Under the soft pouch cell of a drone's slide-in battery, the ABS case has an opening above its thumb latch. A part is needed to close that opening, so that nothing can reach the cell, and to stop the latch from being pushed too far. It drops from above into a recess 26.2 mm long, 18.6 wide and 1.0 deep, and the cell then lies on it and on the floor around it. The latch is a springy tongue. Its barbs sit 19.3 mm from the recess's rear end, where its top lies 10.4 mm below the cell. They must rise 1.1 mm to let go, under a thumb force of about 5 N. The opening is 16.8 mm wide at that point. Production is 100,000 a year.

Two jobs fit in one moulding: a plate for the cell and a fin for the latch. I use ABS, the case's own material, so the two glue well together.

The plate is 26 × 18.4 × 1.0 mm. That leaves 0.1 mm all round in the recess and brings its top flush with the floor, so the pouch has no edge to lie on.

The fin hangs straight above the barbs, where the lift has to be limited. It ends 1.7 mm over the resting tongue. The barbs need 1.1 mm, so they come free with 0.6 mm to spare, and then the tongue meets the fin instead of bending on. It is 16 mm wide and 1 mm thick, which leaves 0.4 mm a side in the opening, and loaded mainly in its own plane. It widens slightly toward the plate, so the part leaves a simple two-part mould.

The fin's width is set by a hard thumb: of a 50 N push the bent tongue takes about 8 N, and the fin takes 42 N. A fin 6 mm wide would pass that to the middle of the plate under the pouch. That is 21 N a side, 5.4 mm from the opening's edge, on a strip some 12 mm wide: 21 × 5.4 / (12 × 1² / 6) = 57 MPa, where ABS yields at about 40, so the plate could break into the cell. At 16 mm the fin, 7.7 mm deep, carries the push across to the edges itself: 42 × 16.8 / 4 / (1 × 7.7² / 6) = 18 MPa. The plate bridges only the last 0.4 mm, on a strip some 1.8 mm wide: 21 × 0.4 / (1.8 × 1² / 6) = 28 MPa. The plate must be glued all round, since only the glue keeps the push off the cell.

The part in build123d (millimetres):

```python
"""Cell shield. x forward, z up, from the drone's origin: the recess's rear end is at x = -47.3, the cell's underside at z = 18.6."""

import functools
from math import radians, tan
from types import SimpleNamespace as Sizes
from build123d import *

RIB = 1.0
DRAFT = 1.0
PACK = Sizes(x0=-48.4, x1=30, end=14.9, end_t=1.3, half=14.2, lead_in=(2.5, 1.5), z0=17.7, z1=35.5, tab=10.3, tab_z=5.2, t=0.9)
LATCH = Sizes(w=11, z=6.4, t=1.8, root=-44.3, tip=-22.5, barb=1.4, barb_x=-28, wings=8.2, hook=0.2, play=0.3, lift=5.2, ledge_x=-36.5, ledge=1.6)  # 5 N lifts it
CELL_SHIELD = Sizes(x0=-47.2, x1=-21.2, half=9.2, stop=1.7)


def slope(angle):
    return tan(radians(angle))


def inset(points, by):
    """The closed outline moved inward."""
    turn = 1 if sum(a[0] * b[1] - a[1] * b[0] for a, b in zip(points, [*points[1:], points[0]])) > 0 else -1
    out = []
    for a, b, c in zip([points[-1], *points], points, [*points[1:], points[0]]):
        n, m = (Vector(p[1] - q[1], q[0] - p[0]).normalized() * turn for p, q in ((a, b), (b, c)))
        out.append(tuple(Vector(*b) + (n + m) * (by / (1 + n.dot(m))))[:2])
    return out


def outline(points, z=0.0, at=Plane.XY):
    return Wire.make_polygon([at.from_local_coords((u, v, z)) for u, v in points])


def drafted(points, z0, z1, draft=DRAFT, at=Plane.XY):
    """The outline at z0, extruded to z1 and narrowing on the way."""
    if not draft:
        return Solid.extrude(Face(outline(points, z0, at)), at.z_dir * (z1 - z0))
    return Solid.make_loft([outline(points, z0, at), outline(inset(points, abs(z1 - z0) * slope(draft)), z1, at)], ruled=True)


def corners(x0, x1, y0, y1):
    return [(x0, y0), (x1, y0), (x1, y1), (x0, y1)]


def block(x0, x1, y0, y1, z0, z1, draft=0.0, at=Plane.XY):
    return drafted(corners(x0, x1, y0, y1), z0, z1, draft, at)


PACK_FLOOR = PACK.z0 + PACK.t


def shield_plate(play=0.0):
    s = CELL_SHIELD
    return block(s.x0 - play, s.x1 + play, -s.half - play, s.half + play, PACK_FLOOR - RIB, PACK_FLOOR)


@functools.cache
def make_cell_shield():
    """It closes the case's floor over the latch; its fin is the latch's backstop, and spans the opening to keep a hard push off the plate's middle."""
    with BuildPart() as shield:
        add([shield_plate(), block(LATCH.barb_x - RIB / 2, LATCH.barb_x + RIB / 2, -8, 8, LATCH.z + LATCH.t + CELL_SHIELD.stop, PACK.z0, -0.5)])
    return shield.part


result = make_cell_shield()
```
